After winding, each of the nine slots in a small motor's stator must be closed toward the rotor, and the two coils that share it, which belong to different phases on a 600 V link, must be kept apart. Seen from the shaft's axis, the lined slot runs from radius 16.45 mm, where it is 5.9 mm wide, to 21.35 mm; the liner's two lips leave a gap of 1.5 mm at the mouth, and the coils, which begin at radius 16.85 mm, leave a lane of 1.5 mm down the middle. The coils are 64.2 mm long over their end turns, the winding reaches about 133 °C, resin fills the slot afterwards, and 180,000 pieces a year are pushed in from one end.

One tee-shaped strip does both jobs, so only one piece is pushed into each slot. Its head is 5.8 mm wide and 0.3 mm thick. It covers the 1.5 mm gap and laps each lip of the liner by about 2.1 mm, so no wire can reach the mouth.

The web is 0.5 mm thick and 4.4 mm deep, and ends 0.2 mm short of the liner at the slot's back. In the 1.5 mm lane it has 0.5 mm on either side to slide past the coils. At 64.2 mm the strip is as long as the coils, so the phases stay parted up to the top of the end turns.

The tee also needs play in height. With a head of 0.4 mm and a web of 4.5 mm, its 4.9 mm would fill the lined slot from lips to back, and its head would fill the 0.4 mm between lips and coils, so it could jam on the way in. At 0.3 + 4.4 = 4.7 mm it has 0.1 mm at the coils and 0.2 mm at the slot's back, too little for the 0.375 mm wire to slip through.

The section is constant, so it is a polyester profile sawn to length, with no mould for each piece. Polyester insulates well and is cheap, but 133 °C is hard on it. The resin holds it in place; its ageing has to be tested.

The part in CadQuery (millimetres):

```python
"""Slot wedge. A tee: its head laps both lips of the liner, and its web parts the slot's two phases up to the top of the end turns."""

from math import cos, radians, tan
import cadquery as cq

SHEET = 0.5
STATOR_SHEETS = 102
IRON_LENGTH = STATOR_SHEETS * SHEET
SLOTS = 9
SLOT_PITCH = 360 / SLOTS
TOOTH_WIDTH = 5.2
SLOT_FRONT = 16.2
SLOT_BACK = 21.6
SLOT_FRONT_R = 0.5
LINER_T, WEDGE_T, WEDGE_WEB, WEDGE_PLAY = 0.25, 0.3, 0.5, 0.05
WEDGE_BACK_PLAY = 0.2  # at the slot's back; less than the 0.375 wire
FORMER_T = 3
WOUND_LENGTH = IRON_LENGTH + 2 * FORMER_T
COIL_HEAD = 3.6
COIL_LENGTH = WOUND_LENGTH + 2 * COIL_HEAD


def slope(degrees):
    return tan(radians(degrees))


def slot_half(s, inset=0):
    """Half the slot's width at s from the axis, between parallel-sided teeth."""
    return s * slope(SLOT_PITCH / 2) - (TOOTH_WIDTH / 2 + inset) / cos(radians(SLOT_PITCH / 2))


LINED_FRONT, LINED_BACK = SLOT_FRONT + LINER_T, SLOT_BACK - LINER_T
HEAD_BACK = LINED_FRONT + WEDGE_T  # 0.1 clear of the coils, which begin at 16.85
WEB_END = LINED_BACK - WEDGE_BACK_PLAY

half = slot_half(LINED_FRONT, LINER_T) - WEDGE_PLAY

head = (
    cq.Workplane("XY", origin=(LINED_FRONT, 0, 0))
    .box(WEDGE_T, 2 * half, COIL_LENGTH, centered=(False, True, False))
    .faces("<X")
    .edges("|Z")
    .fillet(SLOT_FRONT_R - LINER_T)
)
web = cq.Workplane("XY", origin=(HEAD_BACK, 0, 0)).box(
    WEB_END - HEAD_BACK, WEDGE_WEB, COIL_LENGTH, centered=(False, True, False)
)

result = head.union(web)
```
